Where the supply cable enters a wall-mounted car charger, a clamp must keep pulls on the cable away from its terminals. The electrician fits it on site with a screwdriver.

- **Cable:** round, 8 to 22 mm thick. One part must suit every size, without loose inserts.
- **Under the cable:** two ribs of the wall tray run across it, 1.5 mm thick and 6 mm apart between centres. Their tops are the datum for heights.
- **Beside the cable:** two bosses, 7.2 mm in diameter at the top and 36 mm apart, end 11.8 mm above the ribs. They take 3.5 mm tapping screws.
- **Above:** the electronics module passes 26 mm over the ribs. The tightened clamp must stay below it, even on the thickest cable.
- **Place:** outdoors at -30 to +40 °C, in a vented space where water can get in.
- **Pull:** no value is set, so grip is to be proved on the thinnest and thickest cables.

Each charger has two, which makes 200,000 a year.

A single saddle cannot cover 8 to 22 mm, because its ears land on the bosses before a thin cable is gripped. This clamp therefore works either way up. One face has a saddle of 11 mm radius for cables of 15 to 22 mm. The other has a hump with a shallow groove, which reaches down to cables of 8 to 15 mm.

Each face has a tooth, 1.6 mm wide and 0.4 mm high. It presses midway between the tray's two ribs, so the cable is bent slightly as well as squeezed.

The ears are recessed by 0.8 mm on both faces. The bosses enter the lower recesses, so the saddle closes to 14.5 mm and the hump to 7.5 mm. Without them it would be 15.3 and 8.3 mm, and the thinnest cables would stay loose. The upper recesses sink the screw heads, so a 16 mm screw still has about 7 mm of thread in the boss on a 22 mm cable.

It is moulded in glass-filled polyamide, which is stiff and tough under screws. Nothing is undercut.

The model, in CadQuery:

```python
"""Strain relief. Its screws draw a tooth onto the cable between two ribs: cables of 15 to 22 lie in the saddle and, turned over, 8 to 15 in the hump's groove. Drawn with the saddle down: z = 0 is the ears' lower face, not the tops of the ribs."""

import cadquery as cq

DRAFT = 0.6
CLEAR = 4
THROAT = 22
RELIEF_T, RELIEF_W, RELIEF_HALF, SADDLE_R, SADDLE_H, HUMP_H = 3.5, 14, 18, THROAT / 2, 3.5, 7
RECESS_D = 7.8
RECESS = 0.8


def cable_saddle(centre=SADDLE_H - SADDLE_R):
    saddle = cq.Workplane("XZ").center(0, centre).circle(SADDLE_R).extrude(40, both=True)
    for s in (-1, 1):  # leaves a tooth in the middle
        groove = (
            cq.Workplane("XZ", origin=(0, -s * 0.8, centre))
            .circle(SADDLE_R + 0.4)
            .extrude(s * 39.2)
        )
        saddle = saddle.union(groove)
    return saddle


ears = [(s * RELIEF_HALF, 0) for s in (-1, 1)]
right = [(25, 0), (25, RELIEF_T), (12, RELIEF_T), (5.5, HUMP_H + 0.6)]
profile = right + [(-x, z) for x, z in reversed(right)]

outline = cq.Sketch().rect(2 * RELIEF_HALF + 10, RELIEF_W).vertices().fillet(6)
envelope = cq.Workplane("XY").placeSketch(outline).extrude(12, taper=1)

ear_recesses = cq.Workplane("XY").pushPoints(ears).circle(RECESS_D / 2).extrude(RECESS, taper=DRAFT)
screw_holes = cq.Workplane("XY").pushPoints(ears).circle(CLEAR / 2).extrude(RELIEF_T)

result = (
    cq.Workplane("XZ")
    .polyline(profile)
    .close()
    .extrude(RELIEF_W, both=True)
    .intersect(envelope)
    .cut(cable_saddle())
    .cut(cable_saddle(HUMP_H + SADDLE_R))
    .cut(ear_recesses)
    .cut(ear_recesses.mirror("XY", (0, 0, RELIEF_T / 2)))
    .cut(screw_holes)
)
```
